I need the front ring of an underwater floodlight. It keeps the glass in its seat and takes the knocks when the lamp meets a wall.

Datum is the outer face of the glass, 38 mm in diameter. Water pressure pushes the glass inward onto the lamp body and a separate O-ring seals it, so your ring only stops it falling out. The body's neck has an M46 x 1 male thread that starts 0.3 mm behind the datum; its shoulder, 50 mm across, stands 19.3 mm behind. The glass is 5 mm thick, and the reflector's opening, right behind it, is 33 mm. The beam spreads widely, so don't shade it. The arm leaves room for 55 mm in diameter.

Two silicone rings, 50 mm bore and 2 mm cord, go round the outside as bumpers. Dealers must be able to undo the ring after a season in salt water. 4,000 a year.

All but two notches on this piece is round, and most of its bore is thread, so it is turned from 6061-T6 bar and hard anodised all over. The thread is coated too, as sea water reaches it and bare aluminium would corrode and seize there. For a coat of 0.05 mm, half of which grows outward, it is cut 0.1 mm larger on its pitch diameter, and it is set with insulating paste.

It is a nut 53 mm across and 24 mm long. An inner lip bears on the rim of the glass, from 35 to 38 mm in diameter. The skirt ends 0.3 mm short of the body's shoulder, so the lip meets the glass first. A relief behind the lip lets the threading tool run out.

From the 35 mm opening the mouth flares at 37 degrees to 41 mm, but the lip still shades the beam's edge. Light that leaves the reflector's rim at 45 degrees runs through the 5 mm glass at 28 degrees and comes out 2.7 mm farther out, under the lip. In the water such light goes on at 32 degrees, so the flare clears it, but the lip's 1 mm thick edge takes 0.6 mm more. An opening of 33 mm, like the reflector's, would shade the outer 3.3 mm of that light; this one shades 2.3 mm and still covers 1.5 mm of the glass's rim. No lip on a 38 mm glass clears that light wholly, as it comes out at 38.3 mm. That would take a 40 mm opening, and so a 43 mm glass and a wider neck: the lead engineer must choose between those and the shaded edge. The front edge is rounded by 2.5 mm.

Two grooves, 2 mm wide and 50 mm at the bottom, hold the bumper rings. They stand 0.5 mm proud and touch a wall beside the lamp before the metal does; a knock from straight ahead lands on the rounded front edge. For a ring that has seized with salt, two 4 mm notches in the mouth take a pin spanner.

The model, in CadQuery:

```python
"""Lamp bezel. z runs backward from its front face; the datum, the outer face of the glass, is at z = 5."""

import cadquery as cq

LAMP_NECK_D = 46
LAMP_BEZEL_D, LAMP_BEZEL_L, LAMP_MOUTH_D, LAMP_APERTURE_D, LAMP_RINGS = 53, 24, 41, 35, (14, 20)  # the aperture is 2 wider than the reflector's, as the beam spreads in the glass
SPANNER_D, SPANNER_R, SPANNER_Z = 4, 19.5, 3.5  # notches for a pin spanner in the bezel's mouth
LAMP_GLASS_D = 38
LAMP_GLASS_Z = 5
BUMPER_D, BUMPER_CORD = 50, 2


def ring(bore, d, z0, z1):
    return cq.Workplane("XY", origin=(0, 0, z0)).circle(d / 2).circle(bore / 2).extrude(z1 - z0)


part = (
    cq.Workplane("XZ")
    .moveTo(LAMP_APERTURE_D / 2, LAMP_GLASS_Z - 1)
    .lineTo(LAMP_MOUTH_D / 2, 0)
    .lineTo(LAMP_BEZEL_D / 2 - 2.5, 0)
    .tangentArcPoint((LAMP_BEZEL_D / 2, 2.5), relative=False)
    .lineTo(LAMP_BEZEL_D / 2, LAMP_BEZEL_L - 1)
    .lineTo(LAMP_BEZEL_D / 2 - 1, LAMP_BEZEL_L)
    .lineTo(LAMP_NECK_D / 2 + 0.3, LAMP_BEZEL_L)
    .lineTo(LAMP_NECK_D / 2, LAMP_BEZEL_L - 0.3)
    .lineTo(LAMP_NECK_D / 2, LAMP_GLASS_Z)
    .lineTo(LAMP_APERTURE_D / 2, LAMP_GLASS_Z)
    .close()
    .revolve(360, (0, 0, 0), (0, 1, 0))
)
part = part.cut(ring(LAMP_GLASS_D, LAMP_NECK_D + 0.4, LAMP_GLASS_Z, LAMP_GLASS_Z + 2))
part = part.cut(
    cq.Workplane("XY")
    .pushPoints([(0, SPANNER_R), (0, -SPANNER_R)])
    .circle(SPANNER_D / 2)
    .extrude(SPANNER_Z)
)
for z in LAMP_RINGS:
    part = part.cut(ring(BUMPER_D, LAMP_BEZEL_D + 2, z - BUMPER_CORD / 2, z + BUMPER_CORD / 2))

result = part
```
